While a toy robot's torso is still open at the back, a sprung ball pushes each arm's journal rearward with about 7 N, and this piece must hold the arm in place until the shell is closed. Seen along the shoulder's axis, with y rearward and z up from it, the journal ends in a stub 11.6 across, free from 9 to 13.2 inside the shoulder; in the plane 11.6 inside, a post 4.2 across with a 1.65 pilot hole stands on the torso's front and ends at y = -20, z = 10, with a rib 1 mm thick running from it toward the shoulder. The arm must still turn freely afterwards, and left and right shoulders together take 400,000 a year.

The post ends 20 mm ahead of the axis, but the load sits behind the stub. So the clamp is a long screw well, 30 mm from front to back, with a claw that reaches down behind the stub.

The claw is 2.4 mm thick along the axis, which fits the free length of stub. Its hollow has a radius of 6.05 mm against the stub's 5.8, so the arm turns freely. Behind the stub 3 mm of material remains, and the claw deepens toward the well; 7 N stresses it by only a few MPa.

A 1.3 mm slot across the well's tip drops over the rib and stops the clamp from swinging round its single screw. The slot runs both ways and the claw is symmetrical, so one ABS moulding serves both shoulders.

The part in build123d (millimetres):

```python
"""Shoulder clamp. About the shoulder's axis (x), with x = 0 in the post's plane, 11.6 inside the shoulder. A screw well, and a claw that lies behind the journal."""

import math
from build123d import *

X, Y, Z = Vector(1, 0, 0), Vector(0, 1, 0), Vector(0, 0, 1)
wall = 1.6
pin_draft = 0.6
inside_r = wall / 2
small_screw = dict(d=2, head=3.8, pilot=1.6, deep=10.4, clear=2.3, boss=4.2, well=4.3, tube=6.6, floor=1.4)
boss_socket = 1
stub_r = 5.8
clamp_w = 10
clamp_y = -21
clamp_back = 9
claw_thickness = 2.4
VIEWS = {"x": (Plane.YZ, 1), "y": (Plane.XZ, -1), "z": (Plane.XY, 1)}


def tan(angle):
    return math.tan(math.radians(angle))


def box_outline(x0, x1, y0, y1):
    return [(x0, y0), (x1, y0), (x1, y1), (x0, y1)]


def shifted(points, by, closed=True):
    """A line of points moved sideways, to the right of its way, with mitred corners."""
    spots, moved = [Vector(*p) for p in points], []
    for k, spot in enumerate(spots):
        before = spot - spots[k - 1] if closed or k else spots[1] - spot
        after = spots[(k + 1) % len(spots)] - spot if closed or k < len(spots) - 1 else before
        a, b = before.normalized().cross(Z), after.normalized().cross(Z)
        spot += (a + b) * (by / (1 + a.dot(b)))
        moved.append((spot.X, spot.Y))
    return moved


def grown(outline, by):
    area = sum(a[0] * b[1] - a[1] * b[0] for a, b in zip(outline, outline[1:] + outline[:1]))
    return shifted(outline, math.copysign(1, area) * by)


def prism(axis, outline, start, end, taper=0, radius=0):
    """An outline seen along the axis, drawn from start to end; it shrinks by taper on the way."""
    plane, sign = VIEWS[axis]
    shrink = abs(end - start) * tan(taper)
    with BuildPart() as part:
        for at, inset in [(start, 0), (end, shrink)][: 2 if taper else 1]:
            with BuildSketch(plane.offset(sign * at)) as sketch:
                Polygon(*grown(outline, -inset), align=None)
                if radius:
                    fillet(sketch.vertices(), radius)
        if taper:
            loft(ruled=True)
        else:
            extrude(amount=end - start, dir=plane.z_dir * sign)
    return part.part.solid()


def block(x0, x1, y0, y1, z0, z1):
    return Solid.make_box(abs(x1 - x0), abs(y1 - y0), abs(z1 - z0), Plane((min(x0, x1), min(y0, y1), min(z0, z1))))


def pin(at, way, d, length, widen=0):
    """A round pin, d across at its start, that widens by an angle."""
    plane = Plane(at, z_dir=way)
    if widen:
        return Solid.make_cone(d / 2, d / 2 + length * tan(widen), length, plane)
    return Solid.make_cylinder(d / 2, length, plane)


def turned(profile, corners=(), radius=inside_r):
    """A profile of (radius, z) turned about z; those of its points that are listed as corners are rounded."""
    with BuildPart() as part:
        with BuildSketch(Plane.XZ) as sketch:
            Polygon(*profile, align=None)
            if corners:
                fillet([sketch.vertices().sort_by_distance(corner)[0] for corner in corners], radius)
        revolve()
    return part.part.solid()


def common(first, second):
    return Compound([solid for found in first.intersect(second) for solid in found.solids()])


def well_hole(at, way, screw, length=60):
    """Socket, clearance hole and well for a screw, from the boss outward."""
    floor = boss_socket + screw["floor"]
    socket, clear, well = screw["boss"] / 2 + 0.15, screw["clear"] / 2, screw["well"] / 2
    profile = [(0, -1), (socket, -1), (socket, boss_socket), (clear, boss_socket), (clear, floor), (well, floor), (well + length * tan(pin_draft), floor + length), (0, floor + length)]
    return Plane(at, z_dir=way).location * turned(profile)


tube, half = small_screw["tube"] + 0.6, claw_thickness / 2
with BuildPart() as clamp:
    add(pin((0, clamp_back, clamp_w), -Y, tube, clamp_back - clamp_y, -pin_draft))
    add(common(prism("y", box_outline(-half, half, -4, clamp_w), clamp_back, -9, pin_draft), prism("x", [(clamp_back, -4), (3, -4), (0, 6), (-8, clamp_w - 2), (clamp_back, clamp_w)], -2, 2)))
    holes = [pin((-2, 0, 0), X, 2 * stub_r + 0.5, 4), well_hole((0, clamp_y, clamp_w), Y, small_screw)]
    add(holes + [block(-4, 4, clamp_y, clamp_y + boss_socket, clamp_w - 0.65, clamp_w + 0.65)], mode=Mode.SUBTRACT)

result = clamp.part
```
